An angle sensor sits over the steering pin of a rover's wheel and is held from the fixed arm beneath. The datum is the pin's axis and the arm's top face; left and right are as seen from the beam.

- Arm: 14 mm thick and 52 mm wide, with a round end about the pin and a 42 mm bearing inside. On the left edge are M3 threads 16 and 32 mm from the pin toward the beam, 7 mm below the top.
- Steering lever: from 1 to 17 mm above the arm, with a 40 mm hub and a 24 mm wide arm. It swings on the right, and at its nearest points 30° to the left of the line to the beam.
- The pin ends at 17 mm.
- Sensor: 0.18 kg, seated at 24 mm on a 12 mm pilot, with two M3 threads on a 26 mm circle. Its coupling may push sideways with 30 N.
- Six a year.

Six a year, and a shape that rises beside the lever and reaches over it: that is one strip of sheet with one fold. I use 5052, 3 mm thick, which folds on a 3 mm inner radius without cracking.

The upright is 22 mm wide and stands against the arm's edge, 26 mm from the pin. That is 6 mm outside the lever's hub, and clear of the lever at its nearest.

The foot runs toward the beam, because the arm's edge is straight only there and the bearing leaves little metal for threads beside the pin. It ends 1 mm below the arm's top, so the lever passes 2 mm over it.

The top is a 38 mm disc whose underside clears the pin by 4 mm. Its 12 mm pilot hole is drilled and reamed after folding, so the fold's error doesn't move the sensor. Two 3.4 mm holes take the sensor's screws.

The model, in CadQuery:

```python
"""Left sensor bracket.

z = 0 is the sensor's seat, 24 mm above the arm's top; x runs from the pin away from the beam, and y to the left.
"""

import cadquery as cq

CLEAR = {3: 3.4, 4: 4.5, 5: 5.5, 6: 6.6}
SENSOR_PLATE_T = 3
SENSOR_PLATE_D = 38
POT_PCD = 26
POT_SHAFT_L = 12
POT_HOLE = 12
TANG_H = 5
ARM_Z = 34
ARM_T = 14
ARM_W = 52
LEVER_Z = 49
LEVER_T = 16
KINGPIN_TOP = LEVER_Z + LEVER_T
STEER_POT_Z = KINGPIN_TOP + POT_SHAFT_L - TANG_H
BRACKET_X, BRACKET_FOOT, BRACKET_SCREW_X = (-12, 10), -38, (-32, -16)

t, drop = SENSOR_PLATE_T, STEER_POT_Z - ARM_Z
root = ARM_W / 2 - t

plate = cq.Workplane("XY").circle(SENSOR_PLATE_D / 2).extrude(-t)

# The bent strip: out from under the sensor, then down the arm's side
upright = (
    cq.Workplane("YZ", origin=(BRACKET_X[0], 0, 0))
    .moveTo(0, 0)
    .lineTo(root, 0)
    .tangentArcPoint((2 * t, -2 * t))
    .lineTo(root + 2 * t, -drop)
    .lineTo(root + t, -drop)
    .lineTo(root + t, -2 * t)
    .tangentArcPoint((-t, t))
    .lineTo(0, -t)
    .close()
    .extrude(BRACKET_X[1] - BRACKET_X[0])
)

foot = cq.Workplane("XY").box(
    BRACKET_X[0] - BRACKET_FOOT, t, ARM_T - 1, centered=False
).translate((BRACKET_FOOT, ARM_W / 2, -drop))

sensor_holes = (
    cq.Workplane("XY")
    .circle(POT_HOLE / 2)
    .pushPoints([(-POT_PCD / 2, 0), (POT_PCD / 2, 0)])
    .circle(CLEAR[3] / 2)
    .extrude(-t)
)

foot_holes = (
    cq.Workplane("XZ", origin=(0, ARM_W / 2 + t, 0))
    .pushPoints([(x, ARM_T / 2 - drop) for x in BRACKET_SCREW_X])
    .circle(CLEAR[3] / 2)
    .extrude(t)
)

result = plate.union(upright).union(foot).cut(sensor_holes).cut(foot_holes)
```
